In an omni wheel of 30 mm radius, flat plates lie against the 2 mm middle plate of each roller row and stop its pins from leaving their notches; 2,700 of this kind are needed a year. About the wheel's axis, five barrel-shaped rollers, 13 mm thick and following the rim, lie across the radius at 23.5 mm on pins 26 mm long, each 21 mm long with its two thrust washers and needing 0.1 mm of play on both sides of each washer, while 2 mm rivets sit midway between them on a 48 mm circle. The plate fits an 11.8 mm spigot and three M3 screws on a 21 mm circle, which also hold a second row turned by half a turn, and a stalled drive pushes one roller endways with 133 N.

The plate becomes a star of five arms with a pocket for each roller between them. It is laser-cut from 2 mm aluminium 5052-H32 and tumbled. The outline would otherwise need a press tool, which this number hardly pays for.

Each pocket is 21 + 4 × 0.1 = 21.4 mm long, and its curved floor keeps 0.6 mm from the rubber. The arms cover the pins' ends, which reach 2.3 mm past the pocket on each side. The outside is 58 mm, so the metal stays 1 mm inside the rim.

An arm is narrowest, 4.5 mm, at about 21 mm radius. If one plate took the whole 133 N, whose line passes 6.4 mm from the middle of that neck, the bending stress would be 133 × 6.4 / (2 × 4.5² / 6) = 126 MPa, still below the yield of the H32 temper, about 190 MPa; soft 5052-O, at about 90 MPa, would bend.

Six screw holes, not three, let the same plate serve the row that is turned by half a turn.

The part in FreeCAD (millimetres):

```python
"""Wheel plate."""

from math import sqrt

import FreeCAD as App
import Part
from FreeCAD import Vector

CLEARANCE = {2.5: 2.7, 3: 3.4, 4: 4.5}
WHEEL_D = 60
ROLLERS = 5  # in each row
ROLLER_D, ROLLER_L = 13, 20
ROLLER_CIRCLE_R = (WHEEL_D - ROLLER_D) / 2
ROLLER_WASHER = (1.9, 5, 0.5)  # bore, outside, thickness; the pair grips the pin and keeps it in its roller
ROLLER_END_PLAY = 0.1  # on each side of each washer
PLATE_D, PLATE_T = 58, 2
PLATE_CORNER_R = 0.6
POCKET_L = ROLLER_L + 2 * ROLLER_WASHER[2] + 4 * ROLLER_END_PLAY
POCKET_GAP = 0.6
RIVET_HOLE_D = 2.2
RIVET_CIRCLE_D = 48
WHEEL_BORE_D = 12
WHEEL_HOLES, WHEEL_HOLE_D, WHEEL_HOLE_CIRCLE_D = 6, CLEARANCE[3], 21

Z = Vector(0, 0, 1)


def barrel_radius(along):
    """A roller's radius, which follows the wheel's rim."""
    return sqrt((WHEEL_D / 2) ** 2 - along ** 2) - ROLLER_CIRCLE_R


def polar(shape, count, start=0):
    """Copies of a shape, evenly spaced around the wheel's axis."""
    return [shape.rotated(Vector(), Z, start + i * 360 / count) for i in range(count)]


def plate_blank():
    """Five arms, the first on +x, with a barrel-shaped pocket between each two."""
    half = POCKET_L / 2
    floor, corner = (ROLLER_CIRCLE_R - barrel_radius(along) - POCKET_GAP for along in (0, half))
    arc = Part.Arc(Vector(corner, -half, 0), Vector(floor, 0, 0), Vector(corner, half, 0)).toShape()
    sides = Part.makePolygon([
        Vector(corner, half, 0),
        Vector(PLATE_D, half, 0),
        Vector(PLATE_D, -half, 0),
        Vector(corner, -half, 0),
    ])
    pocket = Part.Face(Part.Wire([arc] + sides.Edges)).extrude(Vector(0, 0, PLATE_T))

    # the disc's seam is turned into a pocket, so that each arm's rim is one face
    disc = Part.makeCylinder(PLATE_D / 2, PLATE_T).rotated(Vector(), Z, 180 / ROLLERS)
    blank = disc.cut(polar(pocket, ROLLERS, 180 / ROLLERS))
    corners = [e for e in blank.Edges if e.BoundBox.ZLength > PLATE_T / 2]
    return blank.makeFillet(PLATE_CORNER_R, corners)


rivet_hole = Part.makeCylinder(RIVET_HOLE_D / 2, PLATE_T, Vector(RIVET_CIRCLE_D / 2, 0, 0))
wheel_bore = Part.makeCylinder(WHEEL_BORE_D / 2, PLATE_T)
wheel_hole = Part.makeCylinder(WHEEL_HOLE_D / 2, PLATE_T, Vector(WHEEL_HOLE_CIRCLE_D / 2, 0, 0))

plate = plate_blank().cut(polar(rivet_hole, ROLLERS) + [wheel_bore] + polar(wheel_hole, WHEEL_HOLES))

result = plate
Part.show(result)
```
